When a telescoping drive shaft is pushed fully closed, its solid tip, 28.7 mm across, knocks against whatever closes the far end of the sleeve. That end has a 36 mm counterbore with a flat shoulder, and a groove for a DIN 472 circlip begins 1.5 mm from the shoulder; the circlip, whose inside is about 31 mm across, stands on the side away from the tip. Grease must be kept in, yet the air pushed ahead of the tip over 21 mm of travel has to escape; the place is open to wash water, and 6,000 a year are needed.

A plain disc is enough, because the circlip takes the knock. The tip's edge presses at 28.7 mm across and the circlip supports from 31 mm, so the disc is loaded close to its support and bends little.

The thickness is 1.5 mm, which fills the space between shoulder and groove. The disc is 36.1 mm across, 0.1 mm over the counterbore, so it presses in tight and holds the grease. It goes in with the rolled edge of the blank first.

A 1.5 mm vent on the axis lets the air out. It is small, so little grease follows, though some may.

The disc is pierced and blanked from DC01 sheet, tumbled, and zinc plated against the wash water.

CAD program (FreeCAD, mm):

```python
"""Sleeve plug. A steel disc with a vent on the axis, pressed in with its rolled edge first; the circlip behind it takes the shaft's knock."""

import FreeCAD as App
import Part
from FreeCAD import Vector

PLUG_BORE = 36
PLUG_T = 1.5
VENT_D = 1.5
DISC_SPREAD = 0.1

disc = Part.makeCylinder((PLUG_BORE + DISC_SPREAD) / 2, PLUG_T)
vent = Part.makeCylinder(VENT_D / 2, PLUG_T + 2, Vector(0, 0, -1))
plug = disc.cut(vent)

result = plug
Part.show(result)
```
